Needed: the link between a robot's shoulder and elbow, 800 a year. Datum: shoulder axis along y, z toward the elbow.

- Shoulder drive face at y = −130: pilot 100 × 4, pin 12 at z = 105, sixteen M16 threads at radius 145, at 9, 25, 76, 95, 114, 133, 152 and 171° either side of z.
- Elbow drive face at y = −160, z = 975: pilot 100 × 4, pin 12 at z = 900, sixteen M12 threads at radius 106, at 9, 27, 90, 106, 123, 139, 155 and 172° either side of −z.
- Screws enter from the −y side.
- Steady torque 7,440 N m at the shoulder, 3,000 at the elbow; peaks 17,500 and 9,300.
- Shoulder stop pads, centred at y = −106, z = 266, meet the arm at x = −50 and 10.
- Carry two elbow stop pads, 60 × 30 × 20, centred 194 from the elbow axis at y = −143, contact faces 30° either side of −z.
- Hold a 27 mm cable bundle along the −y side.
- Carry a polyurethane buffer, 50 × 62 × 30, on the +x flank at y = −200, z = 497, by one M8 screw.
- Take a 6 mm gauge pin from the +y side at x = 0, z = 245 to set the shoulder to zero, and another at x = 0, z = 803 for the elbow.
- Offer four M12 threads, 28 deep, on the −y side at x = ±55, z = 279 and 675.

Both drives bolt to the same side, so the arm is bent and twisted at once. A hollow box resists both, and a cored sand casting in ductile iron makes it in one piece.

The walls are 10 mm. Beside the upper window the steady moment is about 3,400 N m on at least 250 cm³, or 14 MPa; the elbow's peak brings about 40. The iron yields at 320, so strength is ample.

The flanges are 42 mm thick under the M16 heads and 45 under the M12. Two oval windows, 168 × 76 and 136 × 66, open the outer face over the inner screws and also let the core out. Scoops in the flanks clear the screws beside the beam.

A cast lug 60 mm wide meets the shoulder pads, with a rib behind it that passes the blow to the flanks. A wedge-shaped block near the elbow carries the other two pads. The outer face has two raised pads with M6 threads for cable straps.

The model, in FreeCAD:

```python
"""Lower arm."""

import math
import FreeCAD as App
import Part
from FreeCAD import Vector

LOWER_ARM = 975
STOCK = 3  # left on a cast face that is machined
LEAD_IN = 0.8
PITCH = {3: 0.5, 4: 0.7, 5: 0.8, 6: 1, 8: 1.25, 10: 1.5, 12: 1.75, 16: 2, 24: 3}
CLEAR = {3: 3.4, 4: 4.5, 5: 5.5, 6: 6.6, 8: 9, 10: 11, 12: 13.5, 16: 17.5, 24: 30}
SINK = {4: 8, 5: 10, 6: 12, 8: 15, 10: 18, 12: 20, 16: 28}
CENTRE = ((0, 0),)
GAUGE_PIN = 6


def facing(way, x=0, y=0, z=0):
    """The plane through a point that looks along "+X", "-Y" and so on."""
    normal = Vector(*[int(way[0] + "1") * (axis == way[1]) for axis in "XYZ"])
    x_dir = Vector(0, 1, 0) if way[1] == "X" else Vector(1, 0, 0)
    return App.Placement(Vector(x, y, z), App.Rotation(x_dir, normal.cross(x_dir), normal, "ZXY"))


def behind(plane, z=0):
    """The plane at height z above this one, looking the other way."""
    return plane * App.Placement(Vector(0, 0, z), App.Rotation(Vector(1, 0, 0), 180))


def moved(plane, x=0, y=0, z=0, turn=0):
    return plane * App.Placement(Vector(x, y, z), App.Rotation(Vector(0, 0, 1), turn))


def polar(radius, degrees):
    return radius * math.cos(math.radians(degrees)), radius * math.sin(math.radians(degrees))


def circle_of(number, diameter, start=0.0):
    return tuple(polar(diameter / 2, start + 360 * k / number) for k in range(number))


def corners(x, y):
    return (x / 2, y / 2), (-x / 2, y / 2), (-x / 2, -y / 2), (x / 2, -y / 2)


def both_sides(*points):
    """The points, and back again on the other side of the x axis."""
    return (*points, *((x, -y, *rest) for x, y, *rest in reversed(points) if y))


def outline(*points):
    """A face through corners (x, y), or (x, y, radius) where they are rounded."""
    runs = []
    for k, (x, y, *radius) in enumerate(points):
        here = Vector(x, y, 0)
        if radius:
            a, b = ((Vector(*points[i % len(points)][:2], 0) - here).normalize() for i in (k - 1, k + 1))
            half = a.getAngle(b) / 2
            leg, crown = radius[0] / math.tan(half), radius[0] / math.sin(half) - radius[0]
            runs.append((here + a * leg, here + (a + b).normalize() * crown, here + b * leg))
        else:
            runs.append((here,))
    return closed(runs)


def closed(runs):
    """A face from corners and three-point arcs, joined by straight lines."""
    edges = []
    for run, following in zip(runs, (*runs[1:], runs[0])):
        if len(run) == 3:
            edges.append(Part.Arc(*run).toShape())
        edges.append(Part.LineSegment(run[-1], following[0]).toShape())
    return Part.Face(Part.Wire(edges))


def oblong(length, width, radius=0, x=0, y=0):
    return outline(*((x + u, y + v, radius) if radius else (x + u, y + v) for u, v in corners(length, width)))


def discs(plane, diameter, spots, height, taper=0):
    """Round pads on a plane, narrower towards the top if they have a taper."""
    r = diameter / 2
    if taper:
        solid = Part.makeCone(r, r - height * math.tan(math.radians(taper)), height)
    else:
        solid = Part.makeCylinder(r, height)
    return [solid.transformed(moved(plane, x, y).toMatrix()) for x, y in spots]


def pad(plane, sketch, height):
    """Extrudes a sketch from a plane."""
    return sketch.extrude(Vector(0, 0, height)).transformed(plane.toMatrix())


def tapered_pad(plane, length, width, radius, height, taper):
    """An oblong pad with drafted sides."""
    inset = height * math.tan(math.radians(taper))
    foot = oblong(length, width, radius).OuterWire
    top = oblong(length - 2 * inset, width - 2 * inset, radius - inset).OuterWire
    top = top.translated(Vector(0, 0, height))
    return Part.makeLoft([foot, top], True, True).transformed(plane.toMatrix())


def spin(plane, *profile):
    """Revolves corners (radius, height) about the plane's normal."""
    solid = outline(*profile).revolve(Vector(0, 0, 0), Vector(0, 1, 0), 360)
    upright = App.Placement(Vector(0, 0, 0), App.Rotation(Vector(1, 0, 0), 90))
    return solid.transformed((plane * upright).toMatrix())


def edges_within(shape, *limits):
    """The edges that lie inside a box (x, y, z, x, y, z)."""
    box = App.BoundBox(*limits)
    return [e for e in shape.Edges if box.isInside(e.BoundBox)]


def cutters(plane, spots, *profile):
    """The room that holes or seats take."""
    profile = tuple(dict.fromkeys(profile))
    return [spin(moved(plane, x, y), *profile) for x, y in spots]


def spot_faced(plane, spots, d, high=12):
    return discs(plane, d, spots, high)


def faced(plane, d):
    return spot_faced(plane, CENTRE, d)


def bored(plane, d, depth):
    """An H7 seat with a lead-in."""
    r = d / 2
    return cutters(plane, CENTRE, (0, -depth), (r, -depth), (r, -LEAD_IN), (r + LEAD_IN, 0), (0, 0))


def drilled(plane, spots, d, depth):
    r = d / 2
    point = 0.6 * r  # 118 degree drills
    return cutters(plane, spots, (0, -depth - point), (r, -depth), (r, 1), (0, 1))


def stepped(plane, spots, d, depth, drill, through):
    """A hole that is drilled first and then opened to its size."""
    r, pilot = d / 2, round(drill, 1) / 2
    point = 0.6 * pilot
    return cutters(plane, spots, (0, -through - point), (pilot, -through), (pilot, -depth), (r, -depth), (r, 1), (0, 1))


def reamed(plane, spots, d, depth):
    return stepped(plane, spots, d, depth, d - 0.2, depth)


def tapped(plane, spots, d, depth):
    return stepped(plane, spots, d, depth, d - PITCH[d], depth + 2 * PITCH[d])


SHOULDER_BOLTS = both_sides(*(polar(145, a) for a in (9, 25, 76, 95, 114, 133, 152, 171)))
ELBOW_BOLTS = both_sides(*(polar(106, a) for a in (9, 27, 90, 106, 123, 139, 155, 172)))
REDUCERS = {
    2: dict(out=110, out_screw=16, out_spots=SHOULDER_BOLTS, pilot=100, dowel=(105, 12)),
    3: dict(out=95, out_screw=12, out_spots=ELBOW_BOLTS, pilot=100, dowel=(75, 12)),
}
PILOT_HIGH, DOWEL_HIGH = 4, 7
OUTPUT = {
    2: moved(facing("-Y", y=-20), turn=90),
    3: moved(facing("-Y", y=-65, z=LOWER_ARM), turn=-90),
}


def output_seat(n, across):
    """The face, pilot bore and dowel hole that take a reducer's carrier."""
    r = REDUCERS[n]
    plane = behind(OUTPUT[n], r["out"])
    x, d = r["dowel"]
    return faced(plane, across) + bored(plane, r["pilot"], PILOT_HIGH + 1) + reamed(plane, ((x, 0),), d, DOWEL_HIGH + 1)


OUTPUT_GRIP = {2: 42, 3: 45}


def output_bolts(n, sunk):
    r = REDUCERS[n]
    holes = drilled(behind(OUTPUT[n], r["out"]), r["out_spots"], CLEAR[r["out_screw"]], OUTPUT_GRIP[n] + 4)
    seats = spot_faced(moved(OUTPUT[n], z=r["out"] + OUTPUT_GRIP[n]), r["out_spots"], SINK[r["out_screw"]] + 2, sunk)
    return holes + seats


STOP_PADS = {2: dict(length=50), 3: dict(length=60, width=30, thick=20, screw=5)}


def stop_pad_threads(n, planes):
    p = STOP_PADS[n]
    spots = circle_of(2, 0.6 * p["length"])
    return [cut for plane in planes for cut in tapped(plane, spots, p["screw"], 2 * p["screw"] + 2)]


def swung(plane, angle, x=0, z=0):
    """The plane, turned about y and then set at (x, z)."""
    return App.Placement(Vector(x, 0, z), App.Rotation(Vector(0, 1, 0), angle)) * plane


STRAP_SPOTS = both_sides((0, 31))
STOP_2_X, STOP_2_Y, STOP_2_R, STOP_2_HIGH = (-50, 10), -106, 266, 54
ZERO_2_R = 245
ARM_ROWS = (
    (0, 121, -134, -212, 84, -262),
    (45, 159, -134, -219, 86, -267),
    (150, 159, -136, -228, 88, -281),
    (300, 149, -140, -246, 88, -298),
    (480, 127, -152, -262, 86, -310),
    (700, 110, -164, -278, 76, -312),
    (850, 103, -165, -276, 68, -306),
    (LOWER_ARM, 91, -165, -262, 58, -292),
)
ARM_WALL = 10
SHOULDER_FLANGE_R, ELBOW_FLANGE_R = 168, 125
ARM_WINDOWS = ((128, 168, 76), (888, 136, 66))  # height, width, length
ARM_STRAPS = [moved(facing("-Y", 0, y, z), turn=90) for y, z in ((-294, 222), (-310, 822))]
ARM_BOSSES = [(facing("-Y", 0, y, z), ((-55, 0), (55, 0))) for y, z in ((-300, 279), (-314, 675))]
ARM_DAMPER = facing("+X", 130, -200, 497)
BOLT_SCOOPS, BOLT_SCOOP_D = (moved(OUTPUT[2], z=REDUCERS[2]["out"] + 30), both_sides((22, 160.5))), 82
ARM_DRAIN, ARM_DRAIN_SIZE = swung(facing("-Z", 0, -218, -70), -16), (34, 20, 9)
STOP_3_ANGLE, STOP_3_Y, STOP_3_R = 150, -143, 194
ELBOW_STOPS = [
    moved(swung(facing(way, side * STOP_PADS[3]["thick"], STOP_3_Y, STOP_3_R), side * STOP_3_ANGLE, 0, LOWER_ARM), turn=90)
    for way, side in (("+X", -1), ("-X", 1))
]
STOP_LUG_2 = facing("+Y", 0, STOP_2_Y + STOP_PADS[2]["length"] / 2, STOP_2_R)
ZERO_3_R = 172
STOP_BLOCK = facing("+Y", 0, STOP_3_Y + STOP_PADS[3]["width"] / 2, LOWER_ARM - ZERO_3_R)


def clamp_recesses(n):
    """The bolt holes outside the beam sink the clamp screws while the flange is faced; at the elbow they are widened for it"""
    r = REDUCERS[n]
    return drilled(behind(OUTPUT[n], r["out"]), tuple(spot for spot in r["out_spots"] if spot[0] < 10), CLEAR[16], 8)


def lower_arm_cuts():
    cuts = [
        *output_seat(2, 2 * SHOULDER_FLANGE_R + 4),
        *output_bolts(2, STOCK),
        *output_seat(3, 2 * ELBOW_FLANGE_R + 4),
        *output_bolts(3, STOCK),
        *clamp_recesses(3),
        *stop_pad_threads(3, ELBOW_STOPS),
        *reamed(STOP_LUG_2, ((0, STOP_2_R - ZERO_2_R),), GAUGE_PIN, 16),
        *reamed(STOP_BLOCK, CENTRE, GAUGE_PIN, 16),
    ]
    for plane in ARM_STRAPS:
        cuts += faced(plane, 100) + tapped(plane, STRAP_SPOTS, 6, 12)
    for plane, spots in ARM_BOSSES:
        cuts += spot_faced(plane, spots, 30) + tapped(plane, spots, 12, 28)
    return cuts + tapped(ARM_DAMPER, CENTRE, 8, 15)


def arm_section(z, half, inner, flank, crown, top, wall=0, side=False):
    """A flat back, two flanks, two chamfers and a low crown."""
    radius = 16 - wall / 2
    points = [(half - wall, inner - wall, radius), (half - wall - 3, flank + wall / 2, radius + 6), (crown - wall / 2, top + 9 + wall, radius + 14)]
    face = outline(*points, (0, top - 2 + wall, 150), *((-x, y, r) for x, y, r in reversed(points)))
    if side:
        face = face.common(Part.makeBox(200, 400, 2, Vector(0, -400, -1))).Faces[0]
    return face.translated(Vector(0, 0, z))


def eased(rows, z):
    """The row at z, on a curve through the rows that never overshoots and ends level."""
    k = max(i for i, row in enumerate(rows[:-1]) if row[0] <= z)
    span = rows[k + 1][0] - rows[k][0]
    t = (z - rows[k][0]) / span

    def slope(i, column):
        if i in (0, len(rows) - 1):
            return 0
        p, q = ((rows[j + 1][column] - rows[j][column]) / (rows[j + 1][0] - rows[j][0]) for j in (i - 1, i))
        return 2 * p * q / (p + q) if p * q > 0 else 0

    blend_in, ease_a, ease_b = t * t * (3 - 2 * t), t * (1 - t) ** 2 * span, t * t * (t - 1) * span
    return (z, *(rows[k][c] + blend_in * (rows[k + 1][c] - rows[k][c]) + ease_a * slope(k, c) + ease_b * slope(k + 1, c) for c in range(1, len(rows[0]))))


def arm_beam(wall=0):
    parts = []
    for heights in (range(0, 76, 15), range(75, LOWER_ARM + 1, 100)):
        wires = [arm_section(*eased(ARM_ROWS, z), wall).OuterWire for z in heights]
        parts.append(Part.makeLoft(wires, True, False, False, 8))
    for row, way in ((ARM_ROWS[0], 1), (ARM_ROWS[-1], -1)):
        parts.append(arm_section(*row, wall, side=True).revolve(Vector(0, 0, row[0]), Vector(0, way, 0), 180))
    beam = parts[0]
    for part in parts[1:]:
        beam = beam.fuse(part)
    return beam


def lower_arm_skin():
    arm = arm_beam()
    arm = arm.cut(discs(BOLT_SCOOPS[0], BOLT_SCOOP_D, BOLT_SCOOPS[1], 120))
    for n, radius in ((2, SHOULDER_FLANGE_R), (3, ELBOW_FLANGE_R)):
        high = OUTPUT_GRIP[n] + 1.6
        arm = arm.fuse(spin(moved(OUTPUT[n], z=REDUCERS[n]["out"]), (0, -STOCK), (radius + 1, -STOCK), (radius, high, 4), (0, high)))
    for plane in ARM_STRAPS:
        arm = arm.fuse(tapered_pad(moved(plane, z=-16), 36, 94, 10, 16 + STOCK, 10))
    for plane, spots in ARM_BOSSES:
        arm = arm.fuse(discs(moved(plane, z=-18), 34, spots, 18 + STOCK, 10))
        # the corners in which the bosses meet the beam
        y, z = plane.Base.y, plane.Base.z
        corner = [e for x, _ in spots for e in edges_within(arm, x - 20, y - 1, z - 20, x + 20, y + 20, z + 20)]
        arm = arm.makeFillet(4, corner)
    ends = [moved(plane, along * (STOP_PADS[3]["length"] / 2 + 4)).Base for plane in ELBOW_STOPS for along in (1, -1)]
    arm = arm.fuse(pad(facing("-Y", y=STOP_BLOCK.Base.y), outline(*((end.x, end.z, 3) for end in ends)), 45))
    rear, front = STOP_2_X
    arm = arm.fuse(pad(behind(STOP_LUG_2), oblong(front - rear, STOP_2_HIGH, 3, (rear + front) / 2), 64))
    arm = arm.fuse(tapered_pad(moved(ARM_DAMPER, z=-22), 66, 78, 12, 22, 12))
    # the corner in which the damper's pad meets the flank
    x, y, z = ARM_DAMPER.Base
    return arm.makeFillet(2, edges_within(arm, x - 25, y - 35, z - 41, x - 0.5, y + 35, z + 41))


def lower_arm_room():
    room = arm_beam(ARM_WALL)
    for n, radius in ((2, SHOULDER_FLANGE_R), (3, ELBOW_FLANGE_R)):  # the flanges run on inside
        grip = OUTPUT_GRIP[n] + 2
        room = room.cut(spin(moved(OUTPUT[n], z=REDUCERS[n]["out"]), (0, 0), (radius + 20, 0), (radius, grip, 8), (radius - 42, grip, 6), (radius - 56, 22, 10), (0, 22)))
    room = room.cut(discs(moved(BOLT_SCOOPS[0], z=-ARM_WALL), BOLT_SCOOP_D + 2 * ARM_WALL + 4, BOLT_SCOOPS[1], 140))
    room = room.cut(pad(facing("-Y", 0, -136, STOP_2_R), oblong(320, 20), 76))  # a rib takes the stop's blow to the flanks
    for plane, spots in ARM_BOSSES:
        room = room.cut(discs(behind(plane), 34, spots, 30, 6))
    for z, width, length in ARM_WINDOWS:
        room = room.fuse(pad(facing("-Y", 0, -225, z), oblong(width, length, length / 2 - 3), 110))
    return room.fuse(pad(ARM_DRAIN, oblong(*ARM_DRAIN_SIZE), 70))


arm = lower_arm_skin().cut(lower_arm_room()).removeSplitter()
result = arm.cut(lower_arm_cuts())
Part.show(result)
```
